In each pole of an outdoor 40.5 kV SF6 breaker, a cylinder of 88 mm bore slides 96 mm over a fixed piston, which also leads 1,600 A from it into the conductor below. Counting heights from the insulating disc that the piston stands on, the conductor tube ends at 30 mm in an M64 x 2 thread; a guide bush with an M64 x 2 flange and twelve 9 mm gas ports sits at 98 to 114 mm; a 71.6 mm valve plate on a 71 mm spring lies flush with the piston's top at 150 mm; and the closed cylinder's full bore begins at 109 mm. An 18 mm louvred contact band and a 10 x 1.5 mm guide strip must run in the bore, gas must reach the bush from the side, the cylinder's pressure reaches 1.8 bar, and 900 are needed a year.

This piece carries current, guides the cylinder and houses the valves. I turn it from 6101-T6 aluminium, which conducts well, and silver-plate its joints. An inner lip 10 mm thick comes down on the conductor's end and makes the contact there; an M5 set screw keeps the thread from loosening.

The stand is an 80 mm tube of 58 mm bore. Its four 24 mm side ports give 4 x 452 = 1,810 mm², more than the bush's 12 x 63.6 = 763 mm², so they don't throttle the gas. They leave about 1,300 mm² of metal: 1,600 / 1,300 = 1.2 A/mm².

The head is 87 mm across and clears the bore by 0.5 mm, so only band and strip touch it. Their grooves, 85 mm in diameter, start at 112 and 136 mm, where the closed cylinder still covers them. A room 72 mm wide and 36 mm deep takes spring and valve plate.

The model, in CadQuery:

```python
"""Piston. The fixed piston on its vented stand, which screws down onto the end of the conductor; its head houses the valves."""

import cadquery as cq

EDGE = 0.5  # chamfer on machined edges
THREAD_PITCH = {4: 0.7, 5: 0.8, 6: 1, 8: 1.25, 10: 1.5, 12: 1.75, **dict.fromkeys((16, 64, 76), 2), **dict.fromkeys((18, 20, 24, 30, 33, 36, 68, 80, 95), 1.5)}
LOCK_SCREW = (5, 6)  # ISO 4026
CONDUCTOR_D = 64
CONDUCTOR_THREAD = 30
PISTON_H, PISTON_HEAD, STAND_BORE, STAND_LIP, VALVE_ROOM = 150, 45, 58, (52, 10), (72, 36)
LOUVRE_AT, LOUVRE, BAND_AT, BAND = 112, (85, 18), 136, (85, 10)  # grooves for the sliding contact and the guide band
GUIDE_FLANGE = (64, 16)
PUFFER_D = 100
PUFFER_BORE = 88
PISTON_LOCK_Z = 14
STAND_PORT_D = 24
STAND_PORT_Z = 70


def ring(bore, outside, start, end):
    return cq.Workplane("XY", origin=(0, 0, start)).circle(outside / 2).circle(bore / 2).extrude(end - start)


def relief(size, z, way):
    """The groove that an outside or inside thread runs out in: two pitches wide, from z along way."""
    pitch = THREAD_PITCH[size]
    return ring(size - 1.5 * pitch, size + 1, z, z + 2 * pitch * way)


head, room, seat, bore, lip = PUFFER_BORE / 2 - 0.5, VALVE_ROOM[0] / 2, GUIDE_FLANGE[0] / 2, STAND_BORE / 2, STAND_LIP[0] / 2
ledge, foot = PISTON_H - VALVE_ROOM[1], CONDUCTOR_THREAD + STAND_LIP[1]
floor = ledge - GUIDE_FLANGE[1]

piston = (
    cq.Workplane("XZ")
    .polyline([
        (CONDUCTOR_D / 2, 0), (40, 0), (40, PISTON_H - PISTON_HEAD - 4), (head, PISTON_H - PISTON_HEAD), (head, PISTON_H), (room, PISTON_H),
        (room, ledge), (seat, ledge), (seat, floor), (bore, floor), (bore, foot), (lip, foot), (lip, CONDUCTOR_THREAD), (CONDUCTOR_D / 2, CONDUCTOR_THREAD),
    ])
    .close()
    .revolve(360, (0, 0, 0), (0, 1, 0))
)
for end in ("<Z", ">Z"):
    piston = piston.faces(end).edges(cq.selectors.RadiusNthSelector(0)).chamfer(EDGE)
    piston = piston.faces(end).edges(cq.selectors.RadiusNthSelector(-1)).fillet(1)

piston = piston.cut(relief(CONDUCTOR_D, CONDUCTOR_THREAD, -1)).cut(relief(GUIDE_FLANGE[0], floor, 1))
for z, (groove, wide) in ((LOUVRE_AT, LOUVRE), (BAND_AT, BAND)):
    piston = piston.cut(ring(groove, PUFFER_BORE, z, z + wide))
for plane in ("YZ", "XZ"):
    piston = piston.cut(cq.Workplane(plane, origin=(0, 0, STAND_PORT_Z)).circle(STAND_PORT_D / 2).extrude(60, both=True))

# For the set screw that locks a current-carrying thread.
piston = piston.cut(cq.Workplane("YZ", origin=(0, 0, PISTON_LOCK_Z)).circle(LOCK_SCREW[0] / 2).extrude(-PUFFER_D / 2))

result = piston
```
